- Job: the foot of a palletizing robot's stand. It spreads the robot's load on a concrete floor.
- Above it: a 280 mm square steel tube with an 8 mm wall, standing upright on the plate's centre.
- Below it: level concrete with four M8 studs on a 560 mm square about the same centre. They stand 30 mm out of the floor.
- Floor space: 800 mm square.
- Load: robot and stand weigh about 210 kg. A hard stop of the arm adds an overturning moment of 2.2 kN m, in any direction.
- Indoors, dry, dusty.
- 300 a year.

The weight alone resists tipping with 210 x 9.81 x 0.35 = 720 N m on a 700 mm plate, so the studs must hold the rest. The two far ones share 1,480 / 0.63 = 2.3 kN, which is light work for M8.

The plate then presses on its edge with about 4.4 kN, 210 mm outside the tube. If only the tube's 280 mm width carries that, 12 mm of S235 sees 138 MPa. An 8 mm plate would see 310 and yield. With 12 mm the studs still have room for their nuts.

Flat plate needs no tooling, so I laser cut the outline, with 40 mm corner radii. The four 9 mm stud holes are smaller than the plate is thick, so they are drilled. The tube is welded on all round, and paint follows the welding.

The part in OpenSCAD (millimetres):

```openscad
// Floor plate.

$fn = 96;

CLEARANCE = [[3, 3.4], [4, 4.5], [5, 5.5], [6, 6.6], [8, 9], [10, 11], [12, 13.5], [16, 18]];
PLATE_T = 12;
FLOOR_SIDE = 700;
FLOOR_CORNER = 40;
ANCHOR_SPAN = 560;
ANCHOR_THREAD = 8;
eps = 0.01;

function corners(span, x = 0, y = 0) =
    [for (s = [[-1, -1], [1, -1], [1, 1], [-1, 1]])
        [x + s[0] * span[0] / 2, y + s[1] * span[1] / 2]];

module drilled(places, d, depth) {
    for (place = places)
        translate([place[0], place[1], -eps])
            cylinder(d = d, h = depth + 2 * eps);
}

difference() {
    linear_extrude(PLATE_T)
        offset(r = FLOOR_CORNER)
            square(FLOOR_SIDE - 2 * FLOOR_CORNER, center = true);
    drilled(corners([ANCHOR_SPAN, ANCHOR_SPAN]), lookup(ANCHOR_THREAD, CLEARANCE), PLATE_T);
}
```
